Behind the hatch of a remote control mower, a ledge across the body carries the transmitter (104 x 226 mm, 0.7 kg) and gives the closed hatch its seat. Positions run forward from the frame's rear face and up from the top of the rear cross tube, on which the ledge lies. The roof tubes at either end are 748 mm apart inside. The hatch's free edge comes down 137 mm forward and 22 mm up, and its side lips are 370 mm either side of the middle. A latch keeper 40 mm wide hangs below the seat, 142 to 147 mm forward. Rain running off the hatch must not get in to the electrics below and ahead. The product sells 300 a year, with one ledge in each.

One folded sheet can be ledge, seat and, with its ends stopped, rain barrier. I use 2 mm DC01, laser cut with three bends and welded between the roof tubes over the full 748 mm.

The flat is 125 mm deep, which takes the 104 mm transmitter. A riser then lifts the sheet to the hatch's edge, 22 mm above the cross tube. The seat runs forward from there for 24 mm and ends in a curb that stands 9 mm above it. Water that creeps under the hatch's edge meets the curb. The latch keeper is welded under the seat, so the latch holds the hatch down on it, with 0.6 mm of play. The curb stops 365 mm from the middle, clear of the hatch's side lips. That leaves 9 mm open between each end of the curb and the roof tube, and the seat's front 6 mm is cut away there too. Left open, these gaps let the water behind the curb run to the low end on a side slope and drip in on the electrics. So I stop each end with a block of soft closed-cell foam, 9 mm high like the curb, 8 mm wide and 20 mm long, stuck to the seat and to the back of the curb's end and butted against the roof tube; a slit in it, 8 mm deep, takes the hatch's side lip. The sheet's ends are seam welded to the roof tubes along seat, riser and flat, so the water held there runs back over the riser and off the ledge's rear edge, and none drips through at the ends. The blocks go on after the frame is powder coated, as the oven would spoil them.

The model, in CadQuery, of the steel sheet alone:

```python
"""Shelf. Carries the transmitter; its lip is the hatch's seat, and the curb on it, with a foam block at each end, keeps the rain out.

Drawn where it stands in the machine, X forward and Z up: the origin is in the middle of the width, 523 mm ahead of the frame's rear face and 544 mm below the top of the rear cross tube.
"""

import cadquery as cq

RIGHT, LEFT = -1, 1
SIDES = (RIGHT, LEFT)
HALF = 404  # over the tubes
CAGE = 30
CAGE_IN = HALF - CAGE
REAR_X = -523
RIDGE_X, RIDGE_Z = 5, 633
HOOD_FALL = 13.5
TOP_TUBE_Z = 529
SKIN = 1.5
HINGE_S = -3
HINGE_H = 10
HATCH_FALL = 8
HATCH_X = (-398, -6)
HATCH_HALF = 370
HATCH_LIP = 14
SHELF_T, SHELF_X, SHELF_CURB = 2, (REAR_X + 2, -396, -372), 11
SHELF_Z = TOP_TUBE_Z + CAGE / 2 + SHELF_T
HOOD = cq.Location((RIDGE_X, 0, RIDGE_Z), (0, 1, 0), HOOD_FALL)
HINGE = HOOD * cq.Location((HINGE_S, 0, SKIN + HINGE_H))
HATCH = cq.Location(HINGE.toTuple()[0], (0, 1, 0), -HATCH_FALL)
LIP_Z = (HATCH * cq.Location((HATCH_X[0], 0, -HINGE_H - HATCH_LIP))).toTuple()[0][2]

(x0, x1, x2), z0, z1 = SHELF_X, SHELF_Z - SHELF_T, LIP_Z - SHELF_T
under = [(x0, z0), (x1 + SHELF_T, z0), (x1 + SHELF_T, z1), (x2, z1), (x2, z1 + SHELF_CURB)]
over = [
    (x0, z0 + SHELF_T),
    (x1, z0 + SHELF_T),
    (x1, z1 + SHELF_T),
    (x2 - SHELF_T, z1 + SHELF_T),
    (x2 - SHELF_T, z1 + SHELF_CURB),
]
part = cq.Workplane("XZ").polyline(under + over[::-1]).close().extrude(CAGE_IN, both=True)

# the bends: inside radius SHELF_T, outside radius 2 * SHELF_T
for radius, corners in (
    (SHELF_T, (over[1], under[2], over[3])),
    (2 * SHELF_T, (under[1], over[2], under[3])),
):
    for x, z in corners:
        part = part.edges(cq.selectors.NearestToPointSelector((x, 0, z))).fillet(radius)

# the curb ends inside the hatch's side lips; foam blocks, stuck on after coating, close the gaps
curb_end = HATCH_HALF - 5
gaps = (
    cq.Workplane("XY", origin=(x2 - 3 * SHELF_T, 0, z1))
    .pushPoints([(0, s * (curb_end + CAGE_IN) / 2) for s in SIDES])
    .box(3 * SHELF_T, CAGE_IN - curb_end, SHELF_CURB, centered=(False, True, False))
)

result = part.cut(gaps)
```
